- Lies between a machining pallet and a flanged round workpiece, so that a cutter can run past the flange without touching the pallet.
- The pallet is 500 mm square, with eight M12 threads on a 404 mm circle, the first 22.5° off a side's direction, 24 mm deep.
- The workpiece's flange is 440 mm across, has a 320 mm bore and is 20 mm thick. Its M12 holes match the threads.
- The flange must stand at least 15 mm above the pallet.
- The workpiece weighs up to 90 kg and is clamped by its own screws. A robot also carries the stack, so weight counts.
- Coolant and chips.
- 40 a year.

A flat ring is enough: the workpiece's own screws go through it and clamp everything together. I cut it by laser from 20 mm sheet in 5052, drill the eight holes to 13.5 mm and break the edges by hand. In steel it would weigh almost three times its 3.1 kg.

The 20 mm meet the height asked for. With 40 mm under its head, an M12 x 60 screw reaches 20 mm into the pallet's 24 mm thread.

The ring is 430 mm outside and 330 inside, which sets it back 5 mm under both edges of the flange, out of the cutter's way. A ring of 490 and 300 would support the whole flange, but it would defeat the ring's purpose: it would stick out 25 mm beyond the flange's rim and 10 mm into its bore, so a cutter that runs past the flange would cut into it. It would also weigh 6.3 kg. The smaller ring still has 6 mm of wall outside the holes.

Both faces stay as rolled, so the plate's thickness and flatness pass on to the workpiece. For close work it has to be measured on the machine.

The part in FreeCAD (millimetres):

```python
"""Fixture ring."""

import math
import FreeCAD as App
import Part
from FreeCAD import Vector

CLEAR = {3: 3.4, 4: 4.5, 5: 5.5, 6: 6.6, 8: 9, 10: 11, 12: 13.5, 16: 17.5, 20: 22}  # ISO 273, medium


def circle(bolts):
    """The points of a bolt circle, which straddle the plane's x."""
    m, count, across = bolts
    turns = [2 * math.pi * (k + 0.5) / count for k in range(count)]
    return [Vector(across / 2 * math.cos(t), across / 2 * math.sin(t), 0) for t in turns]


EDGE_BREAK = 0.25  # of cut edges that a hand meets


def holes_for(bolts, depth):
    return [Part.makeCylinder(CLEAR[bolts[0]] / 2, depth, p) for p in circle(bolts)]


FIXTURE_D, FIXTURE_BORE, FIXTURE_T = 430, 330, 20  # set back 5 under both edges of the workpiece's flange, clear of the cutter
WORK_BOLTS = (12, 8, 404)


def tube(d, inside, start, end):
    base = Vector(0, 0, start)
    return Part.makeCylinder(d / 2, end - start, base).cut(Part.makeCylinder(inside / 2, end - start, base))


def break_edges(plate):
    """Breaks the cut edges on both faces of a plate that lies level."""
    return plate.makeChamfer(EDGE_BREAK, [e for e in plate.Edges if isinstance(e.Curve, Part.Circle)])


ring = tube(FIXTURE_D, FIXTURE_BORE, 0, FIXTURE_T)
ring = break_edges(ring)
ring = ring.cut(holes_for(WORK_BOLTS, FIXTURE_T))

result = ring
Part.show(result)
```
